A small robot head tilts between two upright cheeks. A servo drives one side; on the other, a ball bearing in the head needs something to turn on. Datum: the inner face of that cheek, on the tilt axis.

The cheek is 3 mm aluminium with a 4.5 hole. The bearing has an 8 bore, is 5 wide, and its near face must stand 2 from the cheek. Its inner ring is 10.5 across at the face; the outer ring, with an 18 flange, turns with the head and may touch nothing. Inside the head there is free room up to 14 from the datum. The piece goes into the bearing first, and is then fixed from outside the cheek once the head is lowered in. A hand leaning on the head puts 100 N across it. Motion is slow, 15 degrees each way. One per robot, 150 a year.

This is a stub 8 mm long overall. A shoulder, 10 mm across and 2 thick, sets the bearing's distance from the cheek. Being smaller than the inner ring's 10.5, it touches that ring alone and the outer one runs free.

The seat is turned to 8.008 mm for a light press in the bearing, with a 0.5 chamfer to start it, and stands 1 mm past the ring.

An M4 thread runs right through, so a screw from outside the cheek pulls the shoulder flat against it and nothing has to be reached from inside. The 100 N act 4.5 mm from the cheek: 0.45 N m, which the 10 mm shoulder turns into about 90 N on the screw. The hollow 8 mm section sees under 10 MPa.

I turn it from free-cutting stainless bar, which needs no coating that would spoil the seat. The shoulder's face is cut in a second set-up.

CAD program (FreeCAD, mm):

```python
"""Tilt pin."""

import FreeCAD as App
import Part
from FreeCAD import Vector

SHAFT_PRESS = 0.008
TILT_BEARING = (8, 16, 5)
TILT_PIN_L = 8
TILT_SHOULDER = (10, 2)


def pin_profile():
    r = (TILT_BEARING[0] + SHAFT_PRESS) / 2
    return [(TILT_SHOULDER[0] / 2, 0), (TILT_SHOULDER[0] / 2, TILT_SHOULDER[1]), (r, TILT_SHOULDER[1]), (r, TILT_PIN_L - 0.5), (r - 0.5, TILT_PIN_L)]


points = [(2, 0), *pin_profile(), (2, TILT_PIN_L)]

profile = Part.makePolygon([Vector(x, 0, z) for x, z in points + points[:1]])
body = Part.Face(profile).revolve(Vector(0, 0, 0), Vector(0, 0, 1), 360)

result = body
Part.show(result)
```
